At the foot of each quadcopter leg, a joint holds the leg on its skid. The skid lies level and the leg leans 23° sideways from the vertical, which is why a load on the skid's end twists it. The datum is the crossing of the two axes, which are square to each other.

- Skid: carbon tube, 10 ± 0.05 mm, passing right through. Foam sleeves, 21 mm in diameter, butt against the joint 22 mm to either side.
- Leg: carbon tube, 16 ± 0.05 mm, its end 12 mm from the datum, measured up the leg.
- The sleeves carry the frame on the ground, so nothing may reach more than 9 mm below the skid's axis.
- Neither tube may be drilled here. The owner sets the skid's direction by hand and then locks it with a hex key.
- A landing on the skid's end twists the leg with 1.5 N m. A harder knock should turn the joint before it breaks.
- Wet grass and sun. 4,000 a year.

With no holes allowed here, the joint must grip by friction, and one piece can grip both. It is moulded in PA6-GF30 and slit from the top down to the skid. Two M2.5 screws in ears beside the leg and one just above the skid draw it shut. Nuts sit in hexagon pockets, so a hex key is enough.

The halves hinge under the skid, so the leg's seat closes much further than the skid's. It is therefore moulded 16.1 × 16.6 mm, wider across the slit, while the skid's seat is 10.1 mm round. The skid is gripped first, then the leg.

The ears are 10 mm wide and blend into the collar with 3 mm rounds, because they bend as the screws pull. Below the skid the body reaches only 7.3 mm. I estimate that the leg turns at 1.8 N m with the worst fit, against 1.5 N m needed. That margin is thin and has to be tested.

The part in build123d (millimetres):

```python
"""Tee. x along the skid, y up the leg; screw heads on +z, nuts on -z. Drawn as moulded, with its slit open."""

from math import radians, tan
from build123d import *

M3 = 3
M25, M25_CLEAR, M25_RECESS = 2.5, 2.7, 5.2
NUT = {M3: (5.5, 2.4, 4), M25: (5, 2, 2.75)}  # nylon-insert nut: across flats, height of the hexagon, height in all
NUT_PLAY = 0.15
DRAFT, LEAST_DRAFT = 1, 0.6  # degrees, on the moulded pieces
LEG_D = 16
SKID_D = 10
LEAD_IN = 0.5
TUBE_PLAY = 0.1  # of the tubes in their seats, until the screws are tightened
TEE_L, TEE_D, TEE_H, TEE_NECK_D, TEE_BELLY_D = 44, 13.6, 28.5, 19.5, 14.6
BEAD_X, BEAD_W, BEAD_H = 18.5, 2.4, 0.5
TEE_FLARE, TEE_ROUND = 14, 0.6
COLLAR_D, COLLAR_H, COLLAR_ARCH, COLLAR_ROUND = 21, 5, 16, 0.5
EAR_X, EAR_H, EAR_D, EAR_W, EAR_BLEND = 12.5, 24.2, 8, 10, 3
EAR_HEAD_SEAT, EAR_NUT_SEAT = 3.8, 3  # from the middle of the slit
TEE_SCREW_H, TEE_SEAT = 8, 6
EJECTOR_D, EJECTOR_DEPTH, EJECTOR_X, EJECTOR_H = 4.6, 0.1, 11.5, 17
TEE_SLIT, TEE_STOP = 1.4, 12  # slit from the collar down to the skid, so that three screws close it on both tubes
TEE_OPEN = 0.5  # the leg's seat is moulded so much wider across the slit
POCKET_D, POCKET_FLOOR, POCKET_RIB = 13.6, 6.5, 8  # coring under the leg


def both_sides(half):
    """An outline from its half on +x, which starts and ends on the middle line."""
    return half + [(-x, y) for x, y in half[-2:0:-1]]


EARS = [(-EAR_X, EAR_H), (EAR_X, EAR_H)]


def tee_skid_room():
    """The seat for the 10 mm skid, with a lead-in at each end."""
    seat = (SKID_D + TUBE_PLAY) / 2
    with BuildPart(mode=Mode.PRIVATE) as room:
        with BuildSketch():
            Polygon(*both_sides([(0, 0), (TEE_L / 2, 0), (TEE_L / 2, seat + LEAD_IN), (TEE_L / 2 - LEAD_IN, seat), (0, seat)]), align=None)
        revolve(axis=Axis.X)
    return room.part


def tee_leg_room():
    """The seat for the 16 mm leg, which is round once the tee is drawn shut; the coring under it, and the slit down to the skid."""
    seat = LEG_D + TUBE_PLAY
    with BuildPart(mode=Mode.PRIVATE) as room:
        with BuildSketch(Plane.XZ.offset(-TEE_STOP)):
            Circle(POCKET_D / 2)
            Rectangle(POCKET_RIB, LEG_D, mode=Mode.SUBTRACT)
        extrude(amount=TEE_STOP - POCKET_FLOOR, taper=DRAFT)
        with BuildSketch(Plane.XZ.offset(-TEE_STOP)):
            SlotOverall(seat + TEE_OPEN, seat, rotation=90)
        extrude(amount=TEE_STOP - TEE_H)
        with BuildSketch(Plane.XZ.offset(-TEE_H)):
            SlotOverall(seat + TEE_OPEN + LEAD_IN, seat + LEAD_IN, rotation=90)
        with BuildSketch(Plane.XZ.offset(LEAD_IN - TEE_H)):
            SlotOverall(seat + TEE_OPEN, seat, rotation=90)
        loft()
        with BuildSketch(Plane(origin=(0, 0, 0), x_dir=(0, 0, 1), z_dir=(-1, 0, 0))):
            Trapezoid(TEE_SLIT, TEE_H, 90 + LEAST_DRAFT, align=(Align.CENTER, Align.MIN))
        extrude(amount=TEE_L / 2, both=True)
    return room.part


def tee_collar():
    """The collar sweeps down and out into both ears, with no corner at their roots."""
    with BuildPart(mode=Mode.PRIVATE) as collar:
        with BuildSketch():
            with Locations((0, EAR_H)):
                SlotCenterToCenter(2 * EAR_X, EAR_D)
        extrude(amount=COLLAR_D, both=True, taper=LEAST_DRAFT)
        with BuildSketch():
            with Locations((0, TEE_H - COLLAR_H - COLLAR_ARCH)):
                Circle(COLLAR_ARCH)
        extrude(amount=COLLAR_D, both=True, mode=Mode.SUBTRACT)
        with BuildSketch(Plane.XZ) as plan:
            Circle(COLLAR_D / 2)
            Rectangle(4 * EAR_X, EAR_W)
            fillet(plan.vertices().filter_by_position(Axis.X, -EAR_X, EAR_X), EAR_BLEND)
        extrude(amount=-TEE_H, mode=Mode.INTERSECT)
        rims = [e for e in collar.edges() if min(abs(v.Z) for v in e.vertices()) > EAR_W / 2 - 0.01 and abs((e % 0.4).Y) < 0.99]
        fillet(rims, COLLAR_ROUND)
    return collar.part


def ejector_marks():
    """Three shallow rounds on the nuts' side, one in the neck and two in the barrel."""
    with BuildPart(mode=Mode.PRIVATE) as marks:
        with BuildSketch():
            with Locations((0, EJECTOR_H), (-EJECTOR_X, 0), (EJECTOR_X, 0)):
                Circle(EJECTOR_D / 2)
        extrude(amount=-TEE_NECK_D)
        Cylinder(TEE_D / 2 - EJECTOR_DEPTH, TEE_L, rotation=(0, 90, 0), mode=Mode.SUBTRACT)
        with Locations((0, EJECTOR_H)):
            Cylinder(TEE_NECK_D / 2 - EJECTOR_DEPTH, 2 * EJECTOR_D, rotation=(90, 0, 0), mode=Mode.SUBTRACT)
    return marks.part


belly = Vector(0, TEE_BELLY_D / 2).rotate(Axis.Z, TEE_FLARE)
top = Vector(TEE_H + 1, belly.Y + (TEE_H + 1 - belly.X) * tan(radians(TEE_FLARE)))
bead = (BEAD_W**2 / 4 + BEAD_H**2) / (2 * BEAD_H)
with BuildPart() as tee:
    with BuildSketch() as neck:
        Polygon((0, -TEE_D), (TEE_NECK_D / 2, -TEE_D), (TEE_NECK_D / 2, TEE_H), (0, TEE_H), align=None)
        fillet(neck.vertices().group_by(Axis.X)[-1], TEE_ROUND)
    revolve(axis=Axis.Y)
    with BuildSketch(Plane.YZ):  # the neck narrows to a belly under the skid
        with BuildLine():
            ThreePointArc(belly, (-TEE_BELLY_D / 2, 0), (belly.X, -belly.Y))
            Polyline(belly, top, (top.X, -top.Y), (belly.X, -belly.Y))
        make_face()
    extrude(amount=TEE_L, both=True, mode=Mode.INTERSECT)
    with BuildSketch() as barrel:
        Rectangle(TEE_L, TEE_D / 2, align=(Align.CENTER, Align.MIN))
        fillet(barrel.vertices().group_by(Axis.Y)[-1], TEE_ROUND)
        with Locations(*[(x, TEE_D / 2 + BEAD_H - bead) for x in (-BEAD_X, BEAD_X)]):
            Circle(bead)
    revolve(axis=Axis.X)
    fillet(tee.edges(Select.NEW).filter_by_position(Axis.X, -TEE_NECK_D / 2 - 1, TEE_NECK_D / 2 + 1).filter_by(GeomType.BSPLINE), TEE_ROUND)
    add(tee_collar())
    add([tee_skid_room(), tee_leg_room(), ejector_marks()], mode=Mode.SUBTRACT)
    with Locations(*EARS, (0, TEE_SCREW_H)):
        Cylinder(M25_CLEAR / 2, 2 * TEE_NECK_D, mode=Mode.SUBTRACT)
    for head_seat, nut_seat, places, turn in ((EAR_HEAD_SEAT, EAR_NUT_SEAT, EARS, 30), (TEE_SEAT, TEE_SEAT, [(0, TEE_SCREW_H)], 0)):
        with BuildSketch(Plane.XY.offset(head_seat)):
            with Locations(*places):
                Circle(M25_RECESS / 2)
        extrude(amount=TEE_SEAT, taper=-DRAFT, mode=Mode.SUBTRACT)
        with BuildSketch(Plane.XY.offset(-nut_seat)):
            with Locations(*places):
                RegularPolygon((NUT[M25][0] + NUT_PLAY) / 2, 6, major_radius=False, rotation=turn)
        extrude(amount=-TEE_SEAT, taper=-DRAFT, mode=Mode.SUBTRACT)

result = tee.part
```
